The cylinder tube of a round sprue gripper is also what the picker's 20 mm clamp holds. From its front end, where it butts on a cover with an M18 x 0.75 nose 6 mm long, a 16 mm piston's wear ring comes as far forward as 7.5 mm, and the piston's air face rests at 37 mm on the nose of a rear cap; that cap has an M18 x 0.75 thread 4.9 mm long, its shoulder 9 mm behind the nose's end, and an O-ring of 14 x 1 mm whose groove starts 6.7 mm in from the shoulder. Piston and cap go in from the rear. The tube holds 10 bar and takes 100 N across the gripper, 101 mm ahead of its front end. Output is 4,000 a year.

Cap and piston set the length: 37 + 9 = 46 mm. The clamp sets the outside at 20 mm, and the 16 mm bore leaves a wall of 2 mm. The tube is turned from drawn 6061-T6, honed for the seals and anodised.

The front socket is 18 mm in diameter and 7.2 mm deep. That gives the thread its run-out, yet ends before the wear ring's foremost point at 7.5 mm. The wall there is only 1 mm, so it is the section to check: 100 N x 108 mm / 270 mm³ = 40 MPa.

The rear socket is 5.3 mm deep. Ahead of it a 20 degree cone, 1.3 mm long, leads the piston seal and the O-ring into the bore. It ends 6.6 mm from the rear, just before the O-ring's groove, so the ring seals on the honed surface and not in the thread.

CAD program (CadQuery, mm):

```python
"""Tube. The round cylinder, its front end on z = 0."""

from math import radians, tan
import cadquery as cq

ROUND_BORE = 16
TUBE_D = 20
TUBE_L = 46
TUBE_THREAD_D = 18
NOSE_SOCKET = 7.2
CAP_SOCKET = 5.3
TUBE_LEAD_L, TUBE_LEAD_ANGLE = 1.3, 20                                          # for piston seal and O-ring


def half_section(*points):
    """A closed profile through (radius, z) points, to be revolved about z."""
    return cq.Workplane("XZ").polyline(points).close()


def tube_mouth():
    """The tube's rear end from the outside in: the cap's thread, then the lead-in for piston seal and O-ring."""
    thread, bore, socket = TUBE_THREAD_D / 2, ROUND_BORE / 2, TUBE_L - CAP_SOCKET
    return [(thread, TUBE_L), (thread, socket), (bore + TUBE_LEAD_L * tan(radians(TUBE_LEAD_ANGLE)), socket), (bore, socket - TUBE_LEAD_L)]


thread, bore = TUBE_THREAD_D / 2, ROUND_BORE / 2
result = half_section(
    (thread, 0), (TUBE_D / 2, 0), (TUBE_D / 2, TUBE_L), *tube_mouth(), (bore, NOSE_SOCKET), (thread, NOSE_SOCKET)
).revolve(360, (0, 0, 0), (0, 1, 0))
```
